This piece closes the blind end of a 40 mm air cylinder and carries the piston's end stop. We need 3,000 a year.

Measure from the inner face of the body's lip. The lip is 2 mm thick with a 37 mm opening. Behind it is a 39.5 mm seat, 6.2 mm deep, which then widens to the 40 mm bore. The plate has to come down that bore.

The stop is a urethane disc, 24 mm across and 4 mm thick. Its working face must stand 8 mm from the lip. A 3 mm air hole enters the bore wall, centred at 8 mm, and must stay at least half open.

Proof pressure of 1.5 MPa pushes the plate at the lip with about 1,840 N. Now and then suction pulls the other way, and the plate must neither leak nor move.

Air holds the plate on the lip, so it needs only a seal and enough grip to resist suction. I turn it from 6061-T6 bar and anodise it.

It is 7 mm thick. A 0.5 mm boss stands in the lip's opening, so the inner face stands 6.5 mm from the lip and just clears the air hole. The front is 39.42 mm across and slides into the seat. Only the last 2.9 mm is 39.55 mm, which gives 0.05 mm of press.

The O-ring groove lies ahead of that band. Its 37.1 mm root squeezes a 1.5 mm cord by a fifth.

The disc sits in a pocket 23 mm across and 2.5 mm deep, so it is gripped by 1 mm and stands at the 8 mm asked for. Behind a 1 mm lip the pocket widens to 23.6 mm, and the urethane spreads there and stays in.

The part in build123d (millimetres):

```python
"""Head plate. Z runs from the boss's outer face toward the piston; the inner face of the body's lip is at Z = 0.5."""

from build123d import *

BORE = 40
ANODISED = 0.08
PLATE_PRESS = 0.05
EDGE = 0.3
LIP_D = 37
RECESS = 1.5
LIP = 2  # turned from the solid; air and piston both push the head plate onto it
PLATE_SEAT_D = 39.5  # under the bore, so that the head plate passes down it freely
CORD_DEPTH = 1.2
CORD_GROOVE = 2.1
HEAD_GASKET_ROOT = PLATE_SEAT_D - 2 * CORD_DEPTH
GASKET_LAND = 1.5
PLATE_THICK = 7
PLATE_D = PLATE_SEAT_D + PLATE_PRESS  # tighter still once plate and body are anodised
PLATE_PILOT_D = PLATE_SEAT_D - ANODISED
PLATE_BOSS = LIP - RECESS
PLATE_BOSS_D = LIP_D - 0.4
PLATE_GROOVE_FROM = PLATE_BOSS + GASKET_LAND
HEAD_BUMPER_D = 24
HEAD_BUMPER_SUNK = 2.5
HEAD_BUMPER_LIP = 1
BUMPER_GRIP = 1
HEAD_BUMPER_SEAT = HEAD_BUMPER_D - BUMPER_GRIP
HEAD_BUMPER_UNDERCUT = 23.6


def steps(*bands):
    """Half section of a turned shape; each band is (diameter, from, to)."""
    with BuildSketch(Plane.XZ) as section:
        for d, start, end in bands:
            with Locations((0, start)):
                Rectangle(d / 2, end - start, align=Align.MIN)
    return section.sketch


def groove(root, start, width):
    """Half section of a groove in an outside diameter."""
    with BuildSketch(Plane.XZ) as section:
        with Locations((root / 2, start)):
            Rectangle(BORE / 2, width, align=Align.MIN)
    return section.sketch


def rims(piece, *places):
    """The round edges at each (diameter, height)."""
    rounds = piece.edges().filter_by(GeomType.CIRCLE)
    return [e for e in rounds for d, z in places if abs(e.radius - d / 2) < 1e-3 and abs(e.arc_center.Z - z) < 1e-3]


band = PLATE_GROOVE_FROM + CORD_GROOVE
with BuildPart() as plate:
    # Boss that shows inside the lip, pilot, and the press band behind the gasket
    revolve(steps((PLATE_BOSS_D, 0, PLATE_BOSS), (PLATE_PILOT_D, PLATE_BOSS, band), (PLATE_D, band, PLATE_THICK)), Axis.Z)
    revolve(groove(HEAD_GASKET_ROOT, PLATE_GROOVE_FROM, CORD_GROOVE), Axis.Z, mode=Mode.SUBTRACT)
    with Locations((0, 0, PLATE_THICK)):
        Hole(HEAD_BUMPER_SEAT / 2, HEAD_BUMPER_SUNK)
    # Undercut in which the bumper spreads behind the lip
    revolve(steps((HEAD_BUMPER_UNDERCUT, PLATE_THICK - HEAD_BUMPER_SUNK, PLATE_THICK - HEAD_BUMPER_LIP)), Axis.Z, mode=Mode.SUBTRACT)
    chamfer(rims(plate, (PLATE_BOSS_D, 0), (PLATE_PILOT_D, PLATE_BOSS), (PLATE_D, band), (PLATE_D, PLATE_THICK),
                 (HEAD_BUMPER_SEAT, PLATE_THICK)), EDGE)

result = plate.part
```
